The second rest of a two-step corkscrew lever hangs on a knee. Datum: the knee rivet, 2.9 mm; y up the lever, x toward the bottle, knee straight (mm).

The upper link is a channel, 11.4 mm wide inside, and this part turns between its flanges. The inside of its back runs through (-5.5, 2) and (-6, 6); that is where the knee must stop when straight. From there it folds 36°. A spring coil 5.7 mm long and 4.6 mm across sits on the rivet and pushes at (-4, 5), off the middle.

The lever hinge is at (-8.5, 49.3). The rest must stand 72 mm from it on a bottle's rim: 18.5 mm bore, 27 to 30 mm lip. Below the rest, a finger presses the part to the neck. Folded, it covers a 9 mm worm.

Thrust reaches 530 N, along a line 2.8 mm to the bottle's side of the rivet. Wet use; 50,000 a year.

The thrust passes beside the rivet, so it turns the knee toward straight with 530 × 2.8 = 1,500 N·mm. The part needs a solid stop there. A tab turned in from each ear butts flat on the inside of the upper link's back. The tabs leave 2 mm between them, and the spring's leg bears on one.

The body is a channel in 1.5 mm 420 stainless, 14.4 mm wide outside and 11.4 mm inside, which covers the worm. Toward the knee its flanges step in by 1.65 mm at 45°, so the ears measure 11.1 mm over their outsides and run with 0.15 mm a side.

Each flange has a notch about 21 mm below the rivet with 3.3 mm of flat for the rim. The tail runs on to 57.5 mm as a finger rest, with a rounded end.

It is blanked flat, pressed, drilled through both ears at once and hardened to 48 HRC.

CAD program (FreeCAD, mm):

```python
"""Lower link."""

from math import radians, sin, tan
import FreeCAD as App
import Part
from FreeCAD import Vector

SHEET = 1.5  # thickness of both links
PLAY = 0.1  # the block that rounds the tail stands this far outside each flange
RIVET_HOLE = 3
LINK_WIDTH, LINK_BEND = 14.4, 1.5 * SHEET
LINK_CORNER = LINK_BEND + SHEET
UPPER_LEAN, KNEE = 9.8, (0, -50)
UPPER_WEB, LOWER_WEB = (-6.2, -37, 130), (-2.1, -38, 150)  # deepest point and radius
KNEE_PLAY = 0.15
JOGGLE, JOGGLE_START, JOGGLE_END, JOGGLE_BACK = SHEET + KNEE_PLAY, -7.7, -2.7, -5.3  # the ears step in at 45 degrees
TAB_GAP = 2  # a tab turns in from each ear, butts inside the upper link's web and stops the knee under load
LOWER_SIDE = [(-8, JOGGLE_START, 0), (-1.4, JOGGLE_START, 0.8), (-1.4, JOGGLE_END, 1), (-3.3, -1, 2), (-3.3, 2, 0.8), (-7.2, 1.4, 0),
              (-8.5, 5.8, 0), (-1.5, 6.8, 2), (3, 2, 3), (3, -5, 6), (5.8, -13.5, 20), (9.6, -20.8, 1.2), (4.2, -21.7, 0.6), (4.9, -38, 70),
              (2.1, -53.8, 3), (-2.4, -57.6, 0), (-8, -57.6, 0)]
TAIL_END, TAIL_ROUND = -57.5, 5.5  # the lower link's tip, seen from its back

X, Y, Z = Vector(1, 0, 0), Vector(0, 1, 0), Vector(0, 0, 1)


def outline(corners, origin, x_dir, y_dir):
    """The closed wire through a list of corners, each (x, y, radius)."""
    points = [origin + x_dir * x + y_dir * y for x, y, _ in corners]
    edges = []
    first = last = None
    for i, (_, _, radius) in enumerate(corners):
        corner = points[i]
        before = (points[i - 1] - corner).normalize()
        after = (points[(i + 1) % len(points)] - corner).normalize()
        half = before.getAngle(after) / 2
        start = end = corner
        if radius:
            start = corner + before * (radius / tan(half))
            middle = corner + (before + after).normalize() * (radius / sin(half) - radius)
            end = corner + after * (radius / tan(half))
        if i:
            edges.append(Part.LineSegment(last, start).toShape())
        else:
            first = start
        if radius:
            edges.append(Part.Arc(start, middle, end).toShape())
        last = end
    edges.append(Part.LineSegment(last, first).toShape())
    return Part.Wire(edges)


def channel(web, skin=0, step=0):
    """What a link's channel encloses, skin below its outside; step narrows it on each side."""
    x, y, radius = web
    axis = Vector(x - radius, y, 0)
    half = LINK_WIDTH / 2 - skin - step
    back, corner = x + skin, LINK_CORNER - skin
    section = outline([(back, -half, corner), (x + 30, -half, 0), (x + 30, half, 0), (back, half, corner)], Vector(0, y, 0), X, Z)
    return Part.Face(section).revolve(axis, Z, 52).rotated(axis, Z, -26)


def lower_form(skin):
    """Full width up to the joggle; the ears above it lie between the upper link's flanges."""
    wide, narrow = LINK_WIDTH / 2 - skin, LINK_WIDTH / 2 - skin - JOGGLE
    knuckle = (JOGGLE_START + JOGGLE_END - JOGGLE) / 2 + (SHEET / 2 - skin) * tan(radians(22.5))
    side = [(JOGGLE_START, wide, 0), (knuckle, wide, LINK_CORNER - skin), (knuckle + JOGGLE, narrow, LINK_BEND + skin), (JOGGLE_END, narrow, 0)]
    plan = outline(side + [(y, -z, r) for y, z, r in reversed(side)], Vector(JOGGLE_BACK + skin, 0, 0), Y, Z)
    x, y, radius = UPPER_WEB
    ears = (
        channel((x + SHEET, y, radius + SHEET), skin, JOGGLE)
        .translated(Vector(-KNEE[0], -KNEE[1], 0))
        .rotated(Vector(0, 0, 0), Z, UPPER_LEAN)
    )
    below = Part.makeBox(200, 200, 200, Vector(-100, JOGGLE_START - 200, -100))
    above = Part.makeBox(200, 200, 200, Vector(-100, JOGGLE_END, -100))
    body = channel(LOWER_WEB, skin).common(below)
    return body.fuse(Part.Face(plan).extrude(X * 30)).fuse(ears.common(above))


outside, inside = lower_form(0), lower_form(SHEET)
tail = Part.makeBox(40, 80, LINK_WIDTH + 2 * PLAY, Vector(-20, TAIL_END, -LINK_WIDTH / 2 - PLAY))
tail = tail.makeFillet(TAIL_ROUND, [e for e in tail.Edges if e.BoundBox.XLength > 1])
link = (
    Part.Face(outline(LOWER_SIDE, Vector(0, 0, -LINK_WIDTH), X, Y))
    .extrude(Z * (2 * LINK_WIDTH))
    .common(tail)
    .common(outside)
    .cut(inside)
    .cut(Part.makeBox(20, 15, TAB_GAP, Vector(-10, 0, -TAB_GAP / 2)))
    .cut(Part.makeCylinder(RIVET_HOLE / 2, 2 * LINK_WIDTH, Vector(0, 0, -LINK_WIDTH)))
    .removeSplitter()
)

result = link
Part.show(result)
```
